The body of a micro quadcopter that lives on a robot's roof, 20 a year. The whole drone should weigh under 60 g.

Datum: the landing surface, under the drone's middle.
- Four motors, 8.5 mm across and 20 mm long, shafts down, with 46 mm propellers, whose blades sweep from 3.0 to 6.4 mm height. Thrust is about 0.3 N each.
- Cell: 36 × 20 × 8 mm. Above it a flight board, 26 × 40 mm, with screws 17 mm each side, and a cover whose ring, 78 mm outside, rests at 14 mm height.
- Two charging pins, 2 mm thick and held up to 3.6 mm height: one in the middle, one 44 mm behind.
- A steel disc, 32 × 0.38 mm with a 4 mm hole for the middle pin, is held 0.2 mm above the surface; a magnet below pulls it.
- A downward camera, 8 mm square, at the front.
- Allow for landing 20 mm off on a pad 224 mm wide, so it may be 184 mm across.
- Propellers must not touch walls or fingers from the side.

Weight rules, and walls near 1 mm with undercuts and side openings suit a PA12 powder print.

The propellers turn below the arms, inside one guard ring 150 mm across that is also the landing foot. Motors sit 48 mm out on the diagonals. The propeller tips then pass 2.8 mm inside the guard and 4 mm from the cell tub's corners. Each motor is bonded into an 8.7 mm bore over 11 mm of its length.

Arms of 2.6 × 5 mm run from the tub to short posts on the guard. Thrust stresses them by less than 1 MPa; knocks are what they must survive. The guard is 1.2 mm thick and 7 mm high, light but the first thing to give in a crash. Its height comes from the blades, which it tops by 0.6 mm. A ring of 5.5 mm would save less than 1 g, but the blades would reach 0.9 mm above it, and a finger that slides in over the ring could touch them.

The tub's 0.9 mm walls hold the cell on a ledge at each end, clear of the middle pin, and its sides are cut open to save weight. A shallow recess below takes the steel disc, and a thin boom carries the tail pin.

CAD program (CadQuery, mm):

```python
"""Drone frame."""

import math
import cadquery as cq

LEFT, RIGHT = 1, -1
SIDES = (LEFT, RIGHT)
RING_BORE = 46
RING_D = 130
PINS = [(0, 0), (-(RING_BORE + RING_D) / 4, 0)]
PIN_D = 2
PIN_BARREL = 3.6
KEEPER_D = 32
KEEPER_T = 0.38
KEEPER_LIFT = 0.2
BOND = 0.2  # room for glue, on the diameter
GUARD_D, GUARD_WALL, GUARD_HEIGHT = 150, 1.2, 7  # higher than the blades, which reach 6.4
ROTOR_R = 48
ROTOR_ANGLES = (45, 135, 225, 315)
CAN_D = 8.5
CAN_LENGTH = 20
CAN_Z = 8
SLEEVE_D = 10.6
SLEEVE_TOP = 20
ARM_Z, ARM_WIDTH = 9, 2.6
CELL_SIZE, CELL_PLAY, TUB_WALL, TUB_HEIGHT, TUB_FLOOR = (36, 20, 8), 0.3, 0.9, 14, 1.5
TUB_SIZE = (CELL_SIZE[0] + 2 * (CELL_PLAY + TUB_WALL), CELL_SIZE[1] + 2 * (CELL_PLAY + TUB_WALL), TUB_HEIGHT)
FLIGHT_SCREW_Y = 17


def block(x0, x1, y0, y1, z0, z1):
    return cq.Workplane(origin=(x0, y0, z0)).box(x1 - x0, y1 - y0, z1 - z0, centered=False)


def rods(points, z, d, length):
    """Upright rods that stand at height z."""
    return cq.Workplane(origin=(0, 0, z)).pushPoints(points).circle(d / 2).extrude(length)


ROTORS = [(ROTOR_R * math.cos(math.radians(a)), ROTOR_R * math.sin(math.radians(a))) for a in ROTOR_ANGLES]
FLIGHT_SCREWS = [(0, side * FLIGHT_SCREW_Y) for side in SIDES]

length, width, height = TUB_SIZE
guard, floor, tail = GUARD_D / 2 - GUARD_WALL, KEEPER_LIFT + KEEPER_T, PINS[1][0]

frame = cq.Workplane().circle(GUARD_D / 2).circle(guard).extrude(GUARD_HEIGHT)
frame = frame.union(block(-length / 2, length / 2, -width / 2, width / 2, floor, height))
frame = frame.union(rods([(0, 0)], 0, KEEPER_D + 2.4, TUB_FLOOR))
for angle in ROTOR_ANGLES:
    arm = block(0, guard + 1, -ARM_WIDTH / 2, ARM_WIDTH / 2, ARM_Z, height).union(
        block(guard, guard + 2.2, -1.5, 1.5, 0, height)
    )
    frame = frame.union(arm.rotate((0, 0, 0), (0, 0, 1), angle))
frame = (
    frame.union(rods(ROTORS, ARM_Z, SLEEVE_D, SLEEVE_TOP - ARM_Z))
    .union(block(-1, 1, -FLIGHT_SCREW_Y, FLIGHT_SCREW_Y, height - 5, height))
    .union(block(-13, 13, -width / 2 - 1, width / 2 + 1, height - 3, height))
    .union(rods(FLIGHT_SCREWS, height - 7, 4.6, 7))
    .union(block(tail, -length / 2, -1, 1, floor, PIN_BARREL))  # the tail pin's boom
    .cut(rods(ROTORS, CAN_Z, CAN_D + BOND, CAN_LENGTH))
    .cut(rods(FLIGHT_SCREWS, height - 7, 1.7, 7))
)

# the cell's bay, with a ledge at each end and open sides
bay_x, bay_y, ledge_x = length / 2 - TUB_WALL, width / 2 - TUB_WALL, CELL_SIZE[0] / 2 - 1
frame = (
    frame.cut(block(-bay_x, bay_x, -bay_y, bay_y, height - CELL_SIZE[2], height))
    .cut(block(-ledge_x, ledge_x, -bay_y, bay_y, TUB_FLOOR, height))
    .cut(block(-13, 13, -width / 2, width / 2, TUB_FLOOR + 1, ARM_Z - 1).edges("|Y").fillet(1.5))
)

frame = (
    frame.union(rods(PINS, floor, PIN_D + 2.4, PIN_BARREL - floor))
    .cut(rods([(0, 0)], 0, KEEPER_D + BOND, floor))
    .cut(rods(PINS, 0, PIN_D + BOND, PIN_BARREL))
)

result = frame
```
